The barrel of a water cannon tilts through 120° on a gear. Two fixed inductive switches must see when it nears either end.
- Datum: the gear's outer face, z = 0, and its axis; angles are on the gear.
- Each switch has an 8 mm face, 33 from the axis, looking inward at z 9. It senses steel at up to 2 mm.
- At one end of the travel the first switch looks at the gear's 240° line. At the other end the second looks at its 180° line.
- At each end the target must cover the whole switch face without touching it.
- The gear has M3 tapped holes on radius 19 at 180 and 240°. A washer 22 across sits on its centre.
- Greasy, damp air; slow movement, in monthly tests and in a fire.
- 2,500 a year.

Two small targets at fixed angles can be one piece, so their spacing is cut and never set by hand. I use 2 mm sheet of 430 stainless: it resists the damp and, unlike 304, it is magnetic, so the switches sense it at close to their full range.

It is laser-cut as two arms 60° apart, joined by a web. A tab at each end is bent up on the brake. The tabs' outer faces lie 32 from the axis, which leaves 1 to the switch. Their corners swing at 32.4 and still pass by 0.6.

Each tab is 10 wide and 14 high. The switch face covers z 5 to 13, and the bend's outer radius ends at z 4, so the flat part covers the whole face with 1 to spare all round.

The web's inner edge clears the 22 mm washer by about 1. Two 3.4 holes take the M3 screws, one in each arm, close to the tab it has to hold.

The model, in build123d:

```python
"""Switch flag."""

from functools import cache
from math import cos, hypot, radians, sin
from build123d import *

ELEVATION = (-90, 30)
CLEAR = {3: 3.4, 4: 4.5, 6: 6.6}
SHEET_T = 2
FLAG_R, FLAG_W, FLAG_H, FLAG_WEB, FLAG_SCREW_R = 32, 10, 14, (13, 24), 19  # a tab trips its switch about 9 degrees before the end of the travel, and at the end covers its whole face


def polar(centre, r, angle):
    return centre[0] + r * cos(radians(angle)), centre[1] + r * sin(radians(angle))


def outline(points, plane=Plane.XZ):
    """A closed figure through the points; on XZ they are (radius, height) of a turned piece."""
    with BuildSketch(plane) as figure:
        with BuildLine():
            Polyline(*points, close=True)
        make_face()
    return figure.sketch


def angle_of(foot, height, width, t):
    """A bent strip: the foot lies on z = 0 toward -X, the upright leg's outer face is x = 0."""
    with BuildPart() as body:
        with BuildSketch(Plane.XZ) as figure:
            Polygon((-foot, 0), (0, 0), (0, height), (-t, height), (-t, t), (-foot, t), align=None)
            fillet([v for v in figure.vertices() if hypot(v.X, v.Y) < 0.01], 2 * t)
            fillet([v for v in figure.vertices() if hypot(v.X + t, v.Y - t) < 0.01], t)
        extrude(amount=width / 2, both=True)
    return body.part


FLAG_ANGLES = (270 - ELEVATION[1], 90 - ELEVATION[0])
FLAG_SCREWS = [polar((0, 0), FLAG_SCREW_R, angle) for angle in FLAG_ANGLES]


def flag_figure(end):
    """The switch flag in plan, both arms out to the radius end."""
    arm = [(FLAG_WEB[0], -2), (FLAG_WEB[0], FLAG_W / 2), (end, FLAG_W / 2), (end, -FLAG_W / 2), (FLAG_WEB[1], -FLAG_W / 2)]
    upper, lower = [[polar(polar((0, 0), r, angle), way * aside, angle + 90) for r, aside in arm] for angle, way in zip(FLAG_ANGLES, (1, -1))]
    with BuildSketch() as figure:
        add(outline(lower + upper[::-1], Plane.XY))
        fillet([v for v in figure.vertices() if hypot(v.X, v.Y) < FLAG_WEB[1] + 1], 2)
        with Locations(FLAG_SCREWS):
            Circle(CLEAR[3] / 2, mode=Mode.SUBTRACT)
    return figure.sketch


@cache
def make_switch_flag():
    """It lies on the output gear's face, about the same axis."""
    foot = 2 * SHEET_T + 1
    with BuildPart() as piece:
        extrude(flag_figure(FLAG_R - foot), amount=SHEET_T, dir=(0, 0, 1))
        with Locations([Rot(0, 0, angle) * Pos(FLAG_R, 0) for angle in FLAG_ANGLES]):
            add(angle_of(foot, FLAG_H, FLAG_W, SHEET_T))
    return piece.part


result = make_switch_flag()
```
